We need 2,000 a year of the plate that carries a rover's computer; it lies on a stiff base plate. From the centre line and the computer's front edge, x to the rover's left and y backwards: the 85 by 56 mm board, a Raspberry Pi 2 Model B, lies flat on top, on M2.5 screws at x ±24.5, y 3.5 and 61.5, and its chips and solder tails hang up to 1.4 mm below it. Motors press up against the underside at y 68, held by M2 screws at x ±42.3, y 59 and 77. Their 1 mm terminal boards, centred at x ±35.3, rise 1.5 mm into the plate, and the 2.5 mm plugs on their inner faces pass through it. The left board spans y 62 to 79 and its two plugs y 73.6 to 78.6; the right drive is the left one turned half round, so there they span y 57 to 74 and 57.4 to 62.4. Two M2 nuts, 4 mm across flats, sit at x ±7.35, y -24.5 and must not turn. A camera mount's legs, 3 mm thick with 0.9 mm barbs, pass down at x ±18.5 to ±22.5, y -26 to -23, into slots of the base that must stay free. M3 screws pass at x ±34.2, y 86.7. The computer's memory card juts 2.5 mm from under the middle of its front edge, where fingers must reach it. Its power plug, 8.8 mm wide, enters from the left at y 10.6, 0.4 mm above the plate, and is pulled to stop the rover. The battery's front hook has 1.2 mm arms that lie on the base at x ±11 to ±16 and butt forwards on the plate at y 2.

The computer must lie flat although parts hang 1.4 mm below it. A 3 mm sheet with openings under those parts does this without pillars, so the deck is laser-cut from cast acrylic.

The main opening is 54.6 mm wide. It steps in to 42 mm at the front, which keeps material under the front screws, and a web between it and the rear opening carries the rear pair. The rails left beside it are only 5.9 mm wide, which is acceptable because the base plate lies underneath.

Notches 4.3 mm wide in the front edge hold the 4 mm nuts by their flats. The camera legs pass through notches in the same edge, wide enough for the barbs. These reach 0.4 mm past the base's slots, because M2.5 screws in 2.9 mm holes let the deck lie off by that much. The terminal boards enter slots 2 mm wide, each with a wider end for the plugs.

The model, in CadQuery:

```python
"""Deck."""

import math
import cadquery as cq

SHEET, SHEET_PLAY = 3.0, 0.15  # the sheet is gauged to within this much; slots and screw lengths suit that range
M2_CLEAR, M25_CLEAR, M3_CLEAR = 2.4, 2.9, 3.4  # ISO 273, medium
AXLE_Y = 68.0
TAIL = [(56.5, 89, 8), (30, 91.5, 150)]
PLATE_Y = -26.0  # front face of the camera plate and of the deck
DECK_HALF = [(24.4, PLATE_Y, 0), (33.2, -18.3, 12), (33.2, 39.5, 20), (52.5, 54.5, 20), (56.5, 71, 40), *TAIL]
WINDOW_HALF = [(5.5, -16.3, 3), (10.3, -1, 40)]  # finger room at the memory card
RELIEF_X, RELIEF_Y = 27.3, (2.0, 57.8)
RELIEF_STEP_X, RELIEF_STEP_Y = 21.0, (7.2, 21.0)  # keeps the front screws' seats and the web beside the power notch
CHIP_RELIEF_X, CHIP_RELIEF_Y = (-12.0, 0.0), 63.0  # under the network chip
PORT_RELIEF_X, PORT_RELIEF_END = 27.0, 83.5
LAN_RELIEF, USB_RELIEF_Y = (8.0, 66.5), 68.5  # where the pins of the rear sockets begin
POWER_NOTCH_X, POWER_NOTCH_W = 27.5, 10.0
TAIL_HOLE = (34.2, 86.7)
MOTOR_BAY_X = 31.3
SHIM_SLOT_W, SHIM_SLOT_Y, SHIM_SLOT_R = 2.0, (-6.5, 12.2), 0.7
PLUG_NOTCH_L = 7.0
LEG_X = (18.5, 22.5)  # the camera mount's legs; they bear a collision at top speed three times over, but only 15 N of a hand at the mount's top
LEG_PLAY, LEG_TRAVEL = 0.1, 1.2
LEG_SLOT_T = SHEET + SHEET_PLAY + LEG_PLAY  # the narrowest cut takes the thickest sheet
BARB = 0.9
CASTER_PITCH = 14.7
NUT_NOTCH = (4.3, 4.3)
MOTOR_FACE_X = 60.3
GEARBOX_L = 9.0
CAN_L = 14.1
CAP_L = 1.4
CAN_END = -GEARBOX_L - CAN_L
MOTOR_END = CAN_END - CAP_L
SHIM_T = 1.0
BRACKET_SCREW_X, BRACKET_PITCH = 42.3, 18.0
PI_PITCH, PI_INSET = (49.0, 58.0), 3.5
PI_HOLES = [(s * PI_PITCH[0] / 2, PI_INSET + y) for y in (0, PI_PITCH[1]) for s in (1, -1)]
POWER_Y = 10.6
PI_SCREW = (2.5, 10)
DECK_FLOAT = M25_CLEAR - PI_SCREW[0]  # how far the deck can lie off the base on the computer's screws


def both_halves(half):
    return half + [(-x, y, r) for x, y, r in reversed(half) if x]


def rounded(corners):
    """A sketch through corners (x, y, radius)."""
    points = [(x, y) for x, y, _ in corners]
    outline = cq.Sketch().polygon(points + points[:1])
    for x, y, radius in corners:
        if radius:
            outline = outline.reset().vertices(cq.selectors.NearestToPointSelector((x, y, 0))).fillet(radius)
    return outline.reset()


def plate(corners):
    """A piece of sheet with the outline rounded(corners)."""
    return cq.Workplane("XY").placeSketch(rounded(corners)).extrude(SHEET)


CASTER_HOLES = [(s * CASTER_PITCH / 2, PLATE_Y) for s in (1, -1)]
BRACKET_HOLES = [(BRACKET_SCREW_X, s * BRACKET_PITCH / 2) for s in (1, -1)]
TAIL_HOLES = [(s * TAIL_HOLE[0], TAIL_HOLE[1]) for s in (1, -1)]
SHIM_FACE_X = MOTOR_FACE_X + MOTOR_END - SHIM_T
SHIM_SLOT_X = SHIM_FACE_X + SHIM_T / 2
LEG_SLOT_W = LEG_X[1] - LEG_X[0] + LEG_TRAVEL + LEG_PLAY
LEG_SLOTS = [(s * (LEG_X[1] + LEG_PLAY - LEG_SLOT_W / 2), PLATE_Y + SHEET / 2) for s in (1, -1)]

(front, rear), step, window_x = RELIEF_Y, RELIEF_STEP_X, WINDOW_HALF[-1][0]
relief = [(window_x, front), (step, front), (step, RELIEF_STEP_Y[1]), (RELIEF_X, RELIEF_STEP_Y[1]), (RELIEF_X, rear),
          (CHIP_RELIEF_X[1], rear), (CHIP_RELIEF_X[1], CHIP_RELIEF_Y), (CHIP_RELIEF_X[0], CHIP_RELIEF_Y), (CHIP_RELIEF_X[0], rear),
          (-RELIEF_X, rear), (-RELIEF_X, RELIEF_STEP_Y[0]), (-step, RELIEF_STEP_Y[0]), (-step, front), (-window_x, front)]
window = [WINDOW_HALF[0], (*WINDOW_HALF[1][:2], 10)]
ports = [(PORT_RELIEF_X, LAN_RELIEF[1]), (PORT_RELIEF_X, PORT_RELIEF_END), (-PORT_RELIEF_X, PORT_RELIEF_END), (-PORT_RELIEF_X, USB_RELIEF_Y),
         (LAN_RELIEF[0] - SHEET, USB_RELIEF_Y), LAN_RELIEF]
power_notch = (
    cq.Workplane("XY")
    .box(2 * POWER_NOTCH_W, POWER_NOTCH_W, SHEET, centered=(False, True, False))
    .edges("|Z").fillet(1.5)
    .translate((POWER_NOTCH_X, POWER_Y, 0))
)

deck = (
    plate(both_halves(DECK_HALF))
    .cut(plate(window + [(x, y, 1 if abs(x) == window_x else SHEET / 2) for x, y in relief] + [(-x, y, r) for x, y, r in reversed(window)]))
    .cut(plate([(x, y, SHEET / 2) for x, y in ports]))
    .cut(power_notch)
    # wide enough for the barbs to pass, and deep enough to leave the base's slots free
    .pushPoints([(x + math.copysign((BARB - LEG_PLAY) / 2, x), y) for x, y in LEG_SLOTS])
    .rect(LEG_SLOT_W + BARB - LEG_PLAY, LEG_SLOT_T + 2 * DECK_FLOAT)
    .cutBlind(SHEET)
    # the notches keep the caster's nuts from turning
    .pushPoints(CASTER_HOLES)
    .rect(NUT_NOTCH[0], 2 * NUT_NOTCH[1])
    .cutBlind(SHEET)
    .pushPoints(PI_HOLES)
    .circle(M25_CLEAR / 2)
    .cutBlind(SHEET)
    .pushPoints(TAIL_HOLES)
    .circle(M3_CLEAR / 2)
    .cutBlind(SHEET)
)

# slots for the shim and the plugs on its pins, and the bracket's holes
near, far, notch = SHIM_SLOT_X - SHIM_SLOT_W / 2, SHIM_SLOT_X + SHIM_SLOT_W / 2, SHIM_SLOT_Y[1] - PLUG_NOTCH_L
slot = [(near, SHIM_SLOT_Y[0]), (far, SHIM_SLOT_Y[0]), (far, SHIM_SLOT_Y[1]), (MOTOR_BAY_X, SHIM_SLOT_Y[1]), (MOTOR_BAY_X, notch), (near, notch)]
shim_slot = plate([(x, y, SHIM_SLOT_R) for x, y in slot])
bracket_holes = cq.Workplane("XY").pushPoints(BRACKET_HOLES).circle(M2_CLEAR / 2).extrude(SHEET)
for turn in (0, 180):  # the right drive is the left one turned half round
    for tool in (shim_slot, bracket_holes):
        deck = deck.cut(tool.rotate((0, 0, 0), (0, 0, 1), turn).translate((0, AXLE_Y, 0)))

result = deck
```
